Two corrugated plastic conduits, 20 mm in diameter and 30 mm apart, carry leads from a truck's frame to its moving carriage. At each end they lie on a flat steel plate and must be held there against a tug of 100 N; one M5 thread waits in the plate, midway between them. On the frame a lifting plate passes 33 mm to one side of that thread, and on the carriage a cover stands 36 mm off the plate. One clamp at each end of the run makes 600 a year, all indoors.

One screw between the conduits can press both down evenly, so I make a single bridge and not two clips. It is 60 mm long, which leaves 3 mm beside the passing plate, and 26 high, so the screw's head still fits under the cover.

Two round-ended slots, 20.5 wide and 19.5 deep, take the conduits. When the bridge sits on the plate it squeezes each one half a millimetre out of round, and the plate sets the limit however hard the screw is turned.

That squeeze alone doesn't hold the tug of 100 N. If 750 N on 50 mm of a medium-duty conduit flattens it by a quarter, 5 mm, then half a millimetre under a 12 mm bridge presses with only about 18 N. With friction of 0.3 on two sides, a conduit in plain slots slips at some 11 N. So each slot has a rib round its inside, 1 mm thick and 1.5 mm high, midway through the 12 mm, that drops into a groove of the conduit. For that the laser cuts the slots 17.5 wide and 18 deep, and a cutter opens them to 20.5 by 19.5 for 5.5 mm in from each face. To slip, the conduit must now shear a crest: through one wall of 0.4 mm, along the 27 mm of the rib's arch, 100 N makes some 9 MPa, about half of what polypropylene stands. Whether a crest folds first, a pull on a sample will show.

Cut from 12 mm aluminium, the whole profile comes off the laser in one pass, with the 5.5 mm screw hole to drill through its height and the ribs to mill. That hole leaves 2 mm of metal either side in the 9.5 mm web. Tumbling takes off the edges that would chafe the plastic.

CAD program (build123d, mm):

```python
"""Conduit saddle. Presses both corrugated conduits on the plate, half a millimetre out of round; a rib in each slot holds them lengthwise."""

from build123d import *

UP = (0, 0, 1)
FORE = (1, 0, 0)
LEFT = (0, 1, 0)
CLEAR = {3: 3.4, 4: 4.5, 5: 5.5, 6: 6.6, 8: 9, 10: 11, 12: 13.5}  # ISO 273, medium
LOOP_D = 20
SADDLE = (60, 12, 26)
SADDLE_Y = (82, 112)
SADDLE_RIB = (1, 1.5)  # thickness and height; it drops into a groove of the conduit


def side(y):
    """Seen from the right: the sketch's axes are x and z, and it extrudes toward -y."""
    return Plane.XZ.offset(-y)


def seat(x, y, z, way=UP):
    """A place whose z axis points the given way."""
    return Plane((x, y, z), x_dir=LEFT if abs(way[0]) == 1 else FORE if way[0] == 0 else None, z_dir=way).location


def outline(plane, points):
    """A closed sketch; a corner's third number is its radius."""
    with BuildSketch(plane) as sketch:
        with BuildLine():
            Polyline(*[p[:2] for p in points], close=True)
        make_face()
        for p in points:
            if len(p) > 2 and p[2]:
                fillet(sketch.vertices().sort_by_distance((p[0], p[1], 0))[0], p[2])
    return sketch.sketch


def both_u(points):
    return [*points, *[(-p[0], *p[1:]) for p in reversed(points)]]


def drill(seats, d, depth):
    """Holes that go in at the seats."""
    with Locations(seats):
        Cylinder(d / 2, depth, align=(Align.CENTER, Align.CENTER, Align.MAX), mode=Mode.SUBTRACT)


(length, width, height), (rib_t, rib_h) = SADDLE, SADDLE_RIB
pocket = (width - rib_t) / 2
with BuildPart() as saddle:
    extrude(outline(side(0), both_u([(length / 2, 0), (length / 2, height, 8)])), width / 2, both=True)
    for y, deep, rib in ((0, width, rib_h), (-width / 2, pocket, 0), (width / 2, pocket, 0)):  # cut through, then opened from each face
        with BuildSketch(side(y)):
            with GridLocations(SADDLE_Y[1] - SADDLE_Y[0], 0, 2, 1):
                SlotOverall(2 * (LOOP_D - rib) - 1, LOOP_D + 0.5 - 2 * rib, rotation=90)
        extrude(amount=deep, both=True, mode=Mode.SUBTRACT)
    drill(seat(0, 0, height), CLEAR[5], height)

result = saddle.part
```
